This covers and steadies a dispenser's limp outlet tube, and users swing the pump round by it with up to 6 N at x 74.

Origin: foot of the pump's boss face, x outward, z up. The boss is 29.4 mm wide and 33 mm high. From it stands a neck 20 mm wide, with a 0.8 mm ridge on each side at z 2.5, and wings 24.6 mm wide from x 2.1 to 4.7, at z 0 to 6 and 22 to 30.

The 5 mm tube runs out at z 20.7 and bends down at 26 mm radius to x 120.5. A cap 15 mm across closes it, top at z -11. A 16 mm nut sits at x 27 to 41.

At x 17 a 10.3 mm stem rises to z 30.7, where the 11.2 mm hub of a lever takes over. The lever is 20.6 mm across, underside at z 33.2. It may sink 1 mm. Its two lugs, 19° wide, reach down to z 31 within radius 9.3 and need stops 90° apart.

Hand removal, 8,000 a year.

The cover is a shell, open below, so that it drops over tube and nut, and the mould's core draws straight out. PP gives the snap its spring and stands splashes. Walls are mostly about 2 mm.

The end wall stands between boss and wings. A slot in it straddles the neck, and a wider opening from z 6 to 22 lets the upper wings through while the arm is held high. Pushed down, the wall hooks behind them, and two barbs snap about 0.7 mm under the ridges. The wings, not the barbs, carry the swinging load.

Further out the shell tapers to 12.6 mm wide and follows the bend. There the tube lies in a close bed that steadies it, and a window leaves the bed open to the mould. The arm ends 1 mm above the cap.

The lever's seat is sunk to z 32.2, which gives it the 1 mm to settle. Round the hub's 12.2 mm hole, two notches of 110° stop the 19° lugs after a quarter turn.

The model, in FreeCAD:

```python
"""Spout arm. Origin as in the brief, but x points inward here: the arm runs toward -X."""

import math
import FreeCAD as App
import Part
from FreeCAD import Vector

DRAFT = 0.01
BOSS_Z = 182.3
OUTLET_Z = 203
SLEEVE_Z = 215.3
PLUG_X = -43.5
TAKE_UP = 1  # the lever may sink so far before it meets its seat
SPOUT_TUBE = (5, 1)
SEAM_X = -26.5
NOZZLE_X = -147
BEND_R = 26
ARM_END_Z = 172.3
BOSS_W, BOSS_R, NECK_W, WALL = 14.7, 7, 10, 2
WING_GAP, CATCH, CATCH_Z = (6, 22), 0.8, 2.5  # the arm hooks behind wings below and above this gap, and snaps under a ridge
LEVER_Z = 215.5
LEVER_HUB = 9.9
LEVER_TURN = 90
LUG = 10
ARM_H, ARM_END, ROOF_END, ARM_SILL = SLEEVE_Z - BOSS_Z, ARM_END_Z - BOSS_Z, -104, 3.4
BEND_X, BEND_Z = NOZZLE_X + BEND_R - SEAM_X, OUTLET_Z - BEND_R - BOSS_Z
ARM = [(0.3, ARM_H, 0, 0, BOSS_W, BOSS_R, 0.4),
       (-11.5, 33, -11.5, 0.1, 14.6, 7.2, 0.4),
       (-23.5, 33.8, -23.5, 0.5, 14, 8.5, 0.4),
       (-34.5, 35, -34.5, 2.3, 12.9, 9.8, 0.4),
       (-45.5, 32.7, -45.5, 6.3, 11.2, 9.4, 0.4),
       (-57.5, 30.1, -57.5, 10.1, 9.5, 8.3, 0.5),
       (-69.5, 28.4, -69.5, 12.7, 8.1, 7.2, 1.2),
       (-81.5, 26.9, -81.5, 14.5, 7.1, 6.3, 2.8),
       (-93.5, 25.7, -92.5, 15, 6.5, 5.5, 4.4),
       (-105, 23.9, -101, 13.2, 6.3, 5.5, 5.4),
       (-115, 18.7, -107, 8.7, 6.3, 5.8, 5.8),
       (-122, 10.7, -111, 3.7, 6.3, 5.8, 5.8),
       (-125.8, 0.4, -113.2, -2.7, 6.3, 5.9, 5.9),
       (-126.9, ARM_END, -114.2, ARM_END, 6.3, 6, 6)]
ARM_ROOM = [(-WALL, ARM_H - WALL, BOSS_W - WALL, BOSS_R - WALL), (-12.5, 31, 12.6, 5.3), (-23.5, 31.2, 12, 6), (-34.5, 31.7, 11, 7.3), (-45.5, 30.5, 9.3, 7.3),
            (-57.5, 28.1, 7.7, 6.3), (-69.5, 26.4, 6.3, 5.1), (-81.5, 24.9, 5, 3.9), (-93.5, 23.8, 4, 3), (ROOF_END, 22.3, 3.6, 2.7)]


def rounded(corners):
    """A closed wire through corners of (point, radius)."""
    bends = []
    for i, (p, r) in enumerate(corners):
        a = (corners[i - 1][0] - p).normalize()
        b = (corners[(i + 1) % len(corners)][0] - p).normalize()
        angle = a.getAngle(b) / 2
        reach = r / math.tan(angle)
        middle = (a + b).normalize() * (r / math.sin(angle) - r)
        bends.append((p + a * reach, p + middle, p + b * reach))
    edges = []
    for i, (start, middle, end) in enumerate(bends):
        edges.append(Part.LineSegment(bends[i - 1][2], start).toShape())
        if corners[i][1]:
            edges.append(Part.Arc(start, middle, end).toShape())
    return Part.Wire(edges)


def faired(rows):
    """The rows with one more between each two, on a smooth curve, so that a loft through them runs fair."""
    ends = [[2 * a - b for a, b in zip(*pair)] for pair in (rows[:2], rows[:-3:-1])]
    run = [ends[0], *rows, ends[1]]
    between = [[(9 * (b + c) - a - d) / 16 for a, b, c, d in zip(*run[i:i + 4])] for i in range(len(rows) - 1)]
    return [row for pair in zip(rows, between) for row in pair] + [rows[-1]]


def arch(x_top, z_top, x_low, z_low, half, upper, lower=0):
    """A section across the spout; its sides lean in."""
    low, top = Vector(x_low, 0, z_low), Vector(x_top, 0, z_top)
    narrow = half - 2 * DRAFT * (top - low).Length
    return rounded([(low - Vector(0, half, 0), lower), (low + Vector(0, half, 0), lower),
                    (top + Vector(0, narrow, 0), upper), (top - Vector(0, narrow, 0), upper)])


def vault(x0, x1, z0, z1, half, upper):
    """An arch from x0 to x1 with draft on its ends."""
    lean = DRAFT * (z1 - z0)
    return Part.makeLoft([arch(x0 + lean, z1, x0, z0, half, upper), arch(x1 - lean, z1, x1, z0, half, upper)], True, True)


def ridge(x, length, *section):
    """A ridge along X; its section is of (y, z)."""
    points = [Vector(x, y, z) for y, z in section]
    return Part.Face(Part.makePolygon(points + points[:1])).extrude(Vector(length, 0, 0))


def arm_room():
    sections = [arch(x - (0.3 if x == -WALL else 0), roof, x, -1, half, r) for x, roof, half, r in faired(faired(ARM_ROOM))]
    return Part.makeLoft(sections, True, False, False, 8)


def arm_channel():
    """The bed of the tube in the bend, open upward."""
    nozzle, floor = BEND_X - BEND_R, BEND_R - SPOUT_TUBE[0] / 2 - 1.4
    slots = []
    for rise in (-6, 1, 7, 13, 18, 22.5, 38):
        r = SPOUT_TUBE[0] / 2 + 0.2 + DRAFT * rise
        end = BEND_X - math.sqrt(max(floor**2 - rise**2, 0)) if rise > 0 else nozzle + r + 0.05
        z = BEND_Z + rise
        a, b = Vector(nozzle, -r, z), Vector(end - r, -r, z)
        c, d = Vector(end - r, r, z), Vector(nozzle, r, z)
        slots.append(Part.Wire([Part.LineSegment(a, b).toShape(),
                                Part.Arc(b, Vector(end, 0, z), c).toShape(),
                                Part.LineSegment(c, d).toShape(),
                                Part.Arc(d, Vector(nozzle - r, 0, z), a).toShape()]))
    channel = Part.makeLoft(slots, True, True)
    return channel.common(Part.makeBox(40, 20, 60, Vector(ROOF_END - 40, -10, -20)))


# the lever's seat, its hole, and the two notches that stop it
floor = LEVER_Z - TAKE_UP - SLEEVE_Z
seat = Part.makeCone(LEVER_HUB + 0.7, 20, 4.4 - floor, Vector(0, 0, floor))  # sunk, so that the lever can settle
notches = [Part.makeCylinder(9.4, 4, Vector(0, 0, -4), Vector(0, 0, 1), LEVER_TURN + 2 * LUG).rotated(Vector(0, 0, 0), Vector(0, 0, 1), angle - LUG)
           for angle in (90, 270)]
seat = seat.multiFuse([Part.makeCylinder(6.1, 4, Vector(0, 0, -4))] + notches).removeSplitter()

arm = Part.makeLoft([arch(*section) for section in faired(faired(ARM))], True, False, False, 8)
arm = arm.cut(arm_room())
arm = arm.cut(vault(-4, WALL, -1, ARM_H - 4, NECK_W + CATCH + 0.2, 4.5))  # straddles the boss's neck, passes its wings and snaps under its ridges
arm = arm.cut(vault(-4, WALL, *WING_GAP, BOSS_W - WALL - 0.35, 0.3))
catch = ridge(-WALL + 0.1, WALL - 0.2, (NECK_W + CATCH + 0.3, 0.1), (NECK_W + CATCH + 0.3, CATCH_Z + 0.1), (NECK_W + 0.1, CATCH_Z - 0.5), (NECK_W + 0.1, CATCH_Z - 0.9))
arm = arm.fuse(catch).fuse(catch.mirror(Vector(0, 0, 0), Vector(0, 1, 0)))
arm = arm.cut(arm_channel())

# window over the bend
opening = Part.makeBox(30, 2 * BOSS_W, 30, Vector(ROOF_END - 30, -BOSS_W, ARM_SILL))
opening = opening.cut(Part.makeCylinder(BEND_R + 2, 2 * BOSS_W + 2, Vector(BEND_X, -BOSS_W - 1, BEND_Z), Vector(0, 1, 0)))
corners = [e for e in opening.Edges
           if e.BoundBox.YLength > 2 * BOSS_W - 0.1 and e.BoundBox.XLength < 0.1
           and (e.CenterOfMass - Vector(BEND_X, 0, BEND_Z)).Length < BEND_R + 2.1]
arm = arm.cut(opening.makeFillet(2, corners))

arm = arm.cut(seat.translated(Vector(PLUG_X - SEAM_X, 0, ARM_H)))

result = arm.removeSplitter()
Part.show(result)
```
